We need the block that closes the free end of a linear axis, 1,000 a year. Datum: rail's end face x = 0, outward positive; bench z = 0; mid-plane y = 0.

- Rail end, 156 mm wide and 43 high: M5 threads at (y, z) = (±71, 22.5) and (±46, 6); 5 mm dowels stand out 8 mm at (±30, 6).
- A 16 mm ball screw on y = 0, z = 36 ends at x = 17.2. Its 10 x 26 x 8 bearing is fixed on it from x = 6.2. The aluminium rail grows about 0.5 mm more than the screw when warm.
- Two buffers with M6 x 18 studs at (±46, 48), on the rail's side; the carriage may push with 1,080 N.
- A cover rests on top at z = 73, M4 screws at x = 10, y = ±30. Its lips hang to z = 59, inner faces at |y| = 65.

The bearing must be held sideways but free lengthwise. Its bore is 26.02 mm and runs 2 mm deeper than the bearing, on the side toward which the bearing moves as the rail grows; 0.5 mm is expected. A 21 mm hole lets the screw through.

I mill the block from 6061 plate: nearly everything is a hole or outline reached from one face, and a casting would need the same machining. It is 20 mm thick, which takes the 18 mm buffer studs in full thread and keeps the screw's end inside the block.

The lower part follows the rail's 156 mm width. Above, the sides slope in to 129 mm, 0.5 mm inside each cover lip, and reach that width just below the lips, so the cover drops on freely and is centred. Reamed holes on the dowels place the bore; the four M5 screws only clamp.

The model, in CadQuery:

```python
"""Idle end block."""

import cadquery as cq

PITCH = {3: 0.5, 4: 0.7, 5: 0.8, 6: 1, 8: 1.25}  # ISO 261 coarse
CLEAR = {3: 3.4, 4: 4.5, 5: 5.5, 6: 6.6, 8: 9}  # ISO 273 medium
PLAY = 0.04
RAIL_W = 156
RAIL_SIDE = 43
COVER_W, COVER_TOP, COVER_THICK, COVER_LIP = 136, 76, 3, 59  # it spans from end block to end block on its deep lips, which stay clear of the carriage as it sags
END_BLOCK = 20
SCREW_Z = 36
BUFFER_Y = 46
BUFFER_Z = 48
GUIDE_Y = 46
GUIDE_Z = 12
END_DOWEL = 5
END_DOWEL_Y = 30
FIXED_BEARING = (12, 32, 15.9)
IDLE_BEARING = (10, 26, 8)
IDLE_FLOAT = 2

COVER_UNDER = COVER_TOP - COVER_THICK
END_SCREWS = [(side * y, z - SCREW_Z) for side in (-1, 1) for y, z in ((RAIL_W / 2 - 7, 22.5), (GUIDE_Y, GUIDE_Z / 2))]
END_DOWELS = [(side * END_DOWEL_Y, GUIDE_Z / 2 - SCREW_Z) for side in (-1, 1)]
COVER_SCREW_Y = 30
BUFFER_SEATS = [(side * BUFFER_Y, BUFFER_Z - SCREW_Z) for side in (-1, 1)]

BELL_GAP, BELL_PILOT = 0.4, 1.7  # for the block at the rail's motor end, whose bearing stands proud to centre the motor's housing; here they only give the 6.2 below, where the bearing starts at both ends
BEARING_LEDGE = END_BLOCK + BELL_GAP + BELL_PILOT - FIXED_BEARING[2]

bearing = IDLE_BEARING

# the idle bearing slides clear of its ledge
seat, depth = bearing[1] + PLAY / 2, END_BLOCK - BEARING_LEDGE + IDLE_FLOAT

# x across the rail and y up, from the screw's axis; z = 0 lies on the rail body's end
inside = COVER_W / 2 - COVER_THICK - 0.5
half = [
    (RAIL_W / 2, -SCREW_Z),
    (RAIL_W / 2, RAIL_SIDE - SCREW_Z),
    (inside, COVER_LIP - 3 - SCREW_Z),
    (inside, COVER_UNDER - SCREW_Z),
]
block = (
    cq.Workplane("XY")
    .polyline(half + [(-x, y) for x, y in reversed(half)])
    .close()
    .extrude(END_BLOCK)
    .edges("|Z")
    .filter(lambda e: 0 < e.Center().y < COVER_UNDER - SCREW_Z - 1)
    .fillet(7)
)

# bearing seat, body screws, buffers and dowels
block = (
    block.faces(">Z").workplane(origin=(0, 0, END_BLOCK))
    .cboreHole(bearing[1] - 5, seat, depth)
    .pushPoints(END_SCREWS)
    .hole(CLEAR[5])
    .faces(">Z").workplane(origin=(0, 0, END_BLOCK))
    .pushPoints(BUFFER_SEATS)
    .hole(6)
    .faces(">Z").workplane(origin=(0, 0, END_BLOCK))
    .pushPoints(END_DOWELS)
    .hole(END_DOWEL + 0.02)
)

# cover screws: blind tapped holes, with the drill's point below the thread
thread, thread_depth = 4, 9
drill = round(thread - PITCH[thread] + 0.01, 1)
drill_depth = thread_depth + 3 * PITCH[thread]
cover_screw = (
    cq.Workplane("XY", origin=(0, COVER_UNDER - SCREW_Z, END_BLOCK / 2))
    .polyline([
        (0, 0.2),
        (thread / 2, 0.2),
        (thread / 2, -thread_depth),
        (drill / 2, -thread_depth),
        (drill / 2, -drill_depth),
        (0, -drill_depth - 0.3 * drill),
    ])
    .close()
    .revolve(360, (0, 0, 0), (0, 1, 0))
)
for side in (-1, 1):
    block = block.cut(cover_screw.translate((side * COVER_SCREW_Y, 0, 0)))

result = block
```
